Job: carry the lifting carriage of a switchgear truck on a hand-turned vertical screw. 150 are needed a year.

Heights are from the screw's lower stop shoulder, on which the nut rests when the carriage is down.

- Screw: steel, Tr28 × 5. Lower shoulder 34 mm across. A stop collar 40 mm across has its underside at 345 mm. The carriage must travel 285 mm between these stops.
- Carriage beam: 9.5 mm plate, underside at 28 mm, with a 47 mm hole on the screw's axis and four 6.6 mm holes on a 30 mm radius, at 45° to the beam. M6 × 20 screws come from above.
- Load: 2.5 kN downward from the beam, at hand speed, 57 turns each way.
- It must not seize if left standing for years, and must be greasable from the front, below the beam.

The stops fix the length: 345 − 285 = 60 mm. Both end faces serve as stops, so they stay flat outside the thread's 3 mm chamfers, which also remove its feather edges.

CuSn12 bronze runs well on a steel screw with little grease. With about eleven threads engaged, 2.5 kN gives some 1.2 MPa on the flanks, which is light.

The body is 46 mm across and passes through the beam's hole. A flange 72 mm across and 10 mm thick has its top at 28 mm, under the beam. The beam therefore presses on the flange, and the four M6 screws only hold the nut in place and stop it turning. Their tapped holes go right through the flange.

A radial M6 hole 9 mm above the lower end takes a grease nipple and leads straight into the thread. Everything but these five holes is turned in the lathe.

CAD program (CadQuery, mm):

```python
"""Lift nut."""

from math import cos, radians, sin, tan
import cadquery as cq


def polar(radius, angle):
    return radius * cos(radians(angle)), radius * sin(radians(angle))


SCREW_D, SCREW_LEAD = 28, 5  # Tr28 x 5, ISO 2904
THREAD_Z, THREAD_PLAY = 163, 0.25
THREAD_EDGE = 3  # screw and nut are chamfered past the thread's root, so that it ends without a feather
MITRE_TEETH = 20
SCREW_TURN = 180 / MITRE_TEETH  # degrees that the screw stands turned: half a tooth pitch of the mitre gear that drives it. The nut's thread is set to suit
NUT_Z, NUT_D, NUT_H = 153, 46, 60
NUT_CIRCLE, NIPPLE_Z = 30, 9
NUT_SCREWS = [polar(NUT_CIRCLE, a) for a in (45, 135, 225, 315)]
NUT_GROOVE = (SCREW_LEAD, SCREW_D - SCREW_LEAD, SCREW_D + 2 * THREAD_PLAY, 1.8, 30, THREAD_Z - NUT_Z - SCREW_LEAD * (2.5 + SCREW_TURN / 360))
BEAM_Z = 181


def helical_groove(lead, crest, root, width, angle, z0, turns):
    """Right-handed."""
    mouth = crest / 2 + 0.05 * (crest - root)
    half = width / 2 + abs(mouth - root / 2) * tan(radians(angle / 2))
    one_turn = (
        cq.Workplane("XZ")
        .polyline([(root / 2, -width / 2), (mouth, -half), (mouth, half), (root / 2, width / 2)])
        .close()
        .sweep(cq.Wire.makeHelix(lead, lead, root / 2), isFrenet=True)
    )
    return cq.Workplane().newObject(
        [one_turn.val().moved(cq.Location((0, 0, z0 + k * lead))) for k in range(turns)]
    )


nut_r, flange_r, bore_r = NUT_D / 2, NUT_CIRCLE + 6, NUT_GROOVE[1] / 2
flange_z0, flange_z1 = BEAM_Z - 10 - NUT_Z, BEAM_Z - NUT_Z

# Corners (radius, z) revolved about Z
body = (
    cq.Workplane("XZ")
    .polyline([
        (bore_r + THREAD_EDGE, 0),
        (nut_r - 1, 0),
        (nut_r, 1),
        (nut_r, flange_z0),
        (flange_r, flange_z0),
        (flange_r, flange_z1),
        (nut_r, flange_z1),
        (nut_r, NUT_H - 1),
        (nut_r - 1, NUT_H),
        (bore_r + THREAD_EDGE, NUT_H),
        (bore_r, NUT_H - THREAD_EDGE),
        (bore_r, THREAD_EDGE),
    ])
    .close()
    .revolve(360, (0, 0), (0, 1))
)

screw_holes = cq.Workplane("XY").pushPoints(NUT_SCREWS).circle(3).extrude(NUT_H)
nipple_hole = cq.Workplane("XZ").center(0, NIPPLE_Z).circle(3).extrude(NUT_D)

result = (
    body
    .cut(screw_holes)
    .cut(nipple_hole)
    .cut(helical_groove(*NUT_GROOVE, NUT_H // SCREW_LEAD + 1))
)
```
